Carriage and cross slides of a seam welder head run on ball bushes along four equal shafts. Each shaft spans two plates. Datum: outer face of the plate at the motor's end.

- The plates measure 396 mm over their outer faces. Each has a 16 mm seat; one ends 7 mm from the datum, the other 389.5 mm.
- The first plate has a countersunk hole for an M6 screw, which reaches 13 mm into the shaft.
- Other parts set the plates' distance; the shaft mustn't push them apart.
- The bushes have a 16 mm bore and are threaded on over an end.
- Worst load: two rollers press with 49 N each, 105 mm ahead of a pair of shafts 70 mm apart. This puts 98 x 105 / 70 = 147 N sideways and 49 N upward on each shaft, together 155 N, in the middle of a 370 mm free span. It may bend 0.3 mm.
- 120 a year.

Balls roll directly on this shaft and would dent soft steel. It is therefore cut from stock shafting, hardened and ground to 16 h6; only the ends are worked.

The bushes fix the diameter, and it is stiff enough: 155 x 370³ / (48 x 210,000 x 3,217) = 0.24 mm, against 0.3 allowed.

The length is 382 mm, while the seats are 382.5 mm apart. One end has an M6 thread, 15 mm deep in the soft core, and is drawn against its seat. The other end is plain and keeps 0.5 mm of room, so the shaft can't force the plates apart.

Both ends have a 1 mm chamfer, which leads the shaft into bushes and seats without catching the balls.

CAD program (FreeCAD, mm):

```python
"""Guide shaft. Its tapped end is at z = 0, 7 mm from the datum, and z points to the other plate."""

import FreeCAD as App
import Part
from FreeCAD import Vector

SHAFT_D = 16
SHAFT_L = 382
SHAFT_EDGE = 1
PITCH = {3: 0.5, 4: 0.7, 5: 0.8, 6: 1, 8: 1.25}
Z = Vector(0, 0, 1)


def drill(shape, places, way, d, deep):
    return shape.cut([Part.makeCylinder(d / 2, deep, p, way) for p in places])


def tap(shape, places, way, m, deep):
    """Blind threads, with the core hole two pitches deeper."""
    shape = drill(shape, places, way, m, deep)
    return drill(shape, places, way, m - PITCH[m], deep + 2 * PITCH[m])


shaft = Part.makeCylinder((SHAFT_D - 0.01) / 2, SHAFT_L)
rims = [e for e in shaft.Edges if isinstance(e.Curve, Part.Circle)]
shaft = shaft.makeChamfer(SHAFT_EDGE, rims)
shaft = tap(shaft, [Vector(0, 0, 0)], Z, 6, 15)

result = shaft
Part.show(result)
```
